A tracked pool robot has one front wheel a side, which turns on a fixed bush in salty, chlorinated water and carries a toothed track. Along the axis from the wheel's inner face, the bush is 30 mm across at 32.5 mm and widens inward by 0.6 degrees a side; its collar at 1.3 mm and a 44 mm disc at 32.8 mm hold the wheel endways. On the right side only, a driving pinion and an equal brush gear (13 teeth, module 2.25, 20 degrees, shift 0.3, tapering outward by 0.6 degrees) stand opposite each other, 36 mm from the axis, from 0.5 to 17 mm, with screw heads to 20 mm. The wheel turns the same way at 13/45 of their speed, under 191 N of tooth force. The track, centred at 18 mm, runs at 62.1 mm radius with 4.8 mm cogs, 36 to a turn, and pulls up to 152 N. Yearly need: 80,000.

Turning the same way as the pinions calls for an internal gear, and 36 mm between centres at module 2.25 gives 45 teeth. I mould ring, rim and hub as one piece in glass-filled PP. The ring's teeth are drafted to match the pinions and draw from the inner side. Both sides get the same wheel, so one mould serves and the left ring idles.

The ring is 21.5 mm deep, which clears the screw heads, and a 2.5 mm web closes it. About 2.5 mm of rim remains between the ring's gaps and the 36 outer cogs.

The hub is 31 mm long and runs on under the ring, past the pinions with about 0.7 mm to spare. Track pull and tooth force both fall within its length, so neither tips the wheel. Its bore leaves 0.15 mm all round and tapers with the bush. Eight ribs tie hub to rim, and four windows open the web. A small boss outside the disc takes the gate.

The model, in build123d:

```python
"""Front wheel."""

import math
from build123d import *

WALL = 2.5
DRAFT = 0.6
CORNER, ROOT = 1.5, 1  # radii inside the corners of walls, and at the roots of ribs and bosses
FRONT_R = 67.5
LUG_H = 3.5
BAND = 3.5
COG_H = 4.8
TRACK_STRETCH = 1.6  # the wheels are this much larger in radius than the moulded loop: 10 mm of stretch, 30 N in each run
FRONT_COGS = 36
WHEEL_W = 32.5
HUB_Z = 20
HUB_FOOT = 1.5
JOURNAL = 30
WHEEL_GATE = (27, 0)
MODULE = 2.25
RING_TEETH = 45
SHIFT = 0.3
CUT = Mode.SUBTRACT


def tan(degrees):
    return math.tan(math.radians(degrees))


def polar(radius, degrees, centre=(0, 0)):
    return centre[0] + radius * math.cos(math.radians(degrees)), centre[1] + radius * math.sin(math.radians(degrees))


def rect(x0, x1, y0, y1, r=0):
    return [(x0, y0, r), (x1, y0, r), (x1, y1, r), (x0, y1, r)]


def outline(corners, z=0, inset=0):
    """A closed wire through corners (u, v) or (u, v, radius), moved inward by inset."""
    spots = [Vector(c[0], c[1], z) for c in corners]
    hand = math.copysign(1, sum(a.cross(b).Z for a, b in zip(spots, spots[1:] + spots[:1])))
    edges, ends = [], []
    for k, corner in enumerate(corners):
        a, b = (spots[k] - spots[k - 1]).normalized(), (spots[(k + 1) % len(spots)] - spots[k]).normalized()
        turn = math.atan2(a.cross(b).Z, a.dot(b))
        tip = spots[k] + Vector(-a.Y - b.Y, a.X + b.X) * (hand * inset / (1 + a.dot(b)))
        if len(corner) > 2 and corner[2]:
            r = max(corner[2] - inset * hand * math.copysign(1, turn), 0.3)
            back = r * abs(math.tan(turn / 2))
            edges.append(Edge.make_three_point_arc(tip - a * back, tip + (b - a).normalized() * (r / math.cos(turn / 2) - r), tip + b * back))
            ends.append((tip - a * back, tip + b * back))
        else:
            edges.append(None)
            ends.append((tip, tip))
    lines = [Edge.make_line(p[1], q[0]) for p, q in zip(ends, ends[1:] + ends[:1])]
    return Wire([e for pair in zip(edges, lines) for e in pair if e])


def prism(corners, z0, z1, draft=0, on=Plane.XY, inset=0):
    """The outline at z0, drawn out to z1; it narrows on the way by the draft angle."""
    if not draft:
        return on.location * Solid.extrude(Face(outline(corners, z0, inset)), (0, 0, z1 - z0))
    return on.location * Solid.make_loft([outline(corners, z0, inset), outline(corners, z1, inset + abs(z1 - z0) * tan(draft))], ruled=True)


def block(x0, x1, y0, y1, z0, z1, draft=0, r=0):
    return prism(rect(x0, x1, y0, y1, r), z0, z1, draft)


def post(d, z0, z1, at=(0, 0), draft=0, on=Plane.XY):
    """A round post or hole, d across at z0, that narrows toward z1 by the draft angle."""
    base, high = Plane((*at, z0), x_dir=(1, 0, 0), z_dir=(0, 0, z1 - z0)), abs(z1 - z0)
    return on.location * (Solid.make_cone(d / 2, d / 2 - high * tan(draft), high, base) if draft else Solid.make_cylinder(d / 2, high, base))


def turned(profile, at=(0, 0), on=Plane.XY):
    """A profile of (radius, z) corners, revolved about z."""
    return on.location * Pos(*at) * Solid.revolve(Plane.XZ.location * Face(outline(profile)), 360, Axis.Z)


def boss(d, end, root, at=(0, 0), draft=DRAFT, r=ROOT):
    """A round boss, d across at its end, that widens by the draft toward the wall at the height root and runs into it with a radius."""
    foot, sunk = d / 2 + abs(end - root) * tan(draft), root + math.copysign(0.5, root - end)
    return turned([(0, end), (d / 2, end), (foot, root, r), (foot + r, root), (foot + r, sunk), (0, sunk)], at)


def at_level(shape, z):
    """The edges that lie flat at the height z."""
    return [e for e in shape.edges() if all(abs((e @ t).Z - z) < 0.01 for t in (0, 0.5, 1))]


def rounded(solid, z, r):
    """The solid with a radius on all its edges at the height z."""
    return solid.fillet(r, at_level(solid, z))


def gear(module, teeth, z0, z1, shift=0, backlash=0.25, tip=1, root=1.25, draft=DRAFT):
    """Involute teeth of 20 degrees, one of them on +x, that narrow from z0 to z1 by the draft."""
    pitch, angle = module * teeth / 2, math.radians(20)
    base, involute = pitch * math.cos(angle), lambda a: math.tan(a) - a

    def section(z, inset):
        top, foot = pitch + (tip + shift) * module - inset, pitch - (root - shift) * module - inset
        start = max(base, foot)
        def half(r):
            lean = math.acos(min(base / r, 1))
            return math.degrees((math.pi / 2 + 2 * shift * math.tan(angle)) / teeth + involute(angle) - involute(lean) - backlash / 2 / pitch - inset / base)
        edges = []
        for k in range(teeth):
            spot = lambda r, way, step=0: Vector(*polar(r, 360 * (k + step) / teeth + way * half(r)), z)
            rise, fall = ([spot(r, way) for r in (start, (2 * start + top) / 3, top)[::-way]] for way in (-1, 1))
            edges += [Edge.make_three_point_arc(*rise), Edge.make_line(rise[-1], fall[0]), Edge.make_three_point_arc(*fall)]
            gap = [fall[-1], *([spot(foot, 1), spot(foot, -1, 1)] if foot < base else []), spot(start, -1, 1)]
            edges += [Edge.make_line(a, b) for a, b in zip(gap, gap[1:])]
        return Wire(edges)
    if not draft:
        return Solid.extrude(Face(section(z0, 0)), (0, 0, z1 - z0))
    return Solid.make_loft([section(z0, 0), section(z1, abs(z1 - z0) * tan(draft))], ruled=True)


def around(solid, count, start=0):
    return [Rot(0, 0, start + 360 * k / count) * solid for k in range(count)]


def cogged_rim(radius, count):
    """A wheel's rim with the cogs that drive the track; a gap lies on +x."""
    top = radius - LUG_H - BAND + TRACK_STRETCH
    foot = top - COG_H - 0.3
    cog = [Vector(foot, -2.4), Vector(top, -1.8), Vector(top, 1.8), Vector(foot, 2.4)]
    corners = [corner.normalized().rotate(Axis.Z, 360 * (k + 0.5) / count) * corner.X for k in range(count) for corner in cog]
    return prism([(c.X, c.Y) for c in corners], WHEEL_W, 0, 0.55), foot


rim, foot = cogged_rim(FRONT_R, FRONT_COGS)
web, hub = HUB_Z + 1.5, JOURNAL / 2 + 0.15
with BuildPart() as wheel:
    add(rim)
    add(gear(MODULE, RING_TEETH, 0, web, SHIFT, -0.55, 1.25, 0.9), mode=CUT)  # the ring gear
    add(rounded(post(2 * foot - 5.4, WHEEL_W, web + WALL, draft=DRAFT), web + WALL, CORNER), mode=CUT)
    add([boss(2 * hub + 5.1, HUB_FOOT, web, r=CORNER), boss(2 * hub + 5.3, WHEEL_W, web + WALL, r=CORNER)])  # the hub runs on under the ring gear, past the pinions
    add([spoke for y in (-6, 6) for spoke in around(block(hub + 0.9, foot - 1.8, y - 1, y + 1, web + 1, WHEEL_W - 2, 1), 4)])
    add(around(prism([(22, -5, 3), (42, -18, 4), (49, 0, 30), (42, 18, 4), (22, 5, 3)], HUB_Z, web + WALL + 1), 4, 45), mode=CUT)
    add(post(2 * hub, WHEEL_W, HUB_FOOT, draft=-DRAFT), mode=CUT)
    add(boss(3.4, WHEEL_W, web + WALL, WHEEL_GATE, 2))  # it takes the gate, clear of the disc

result = wheel.part
```
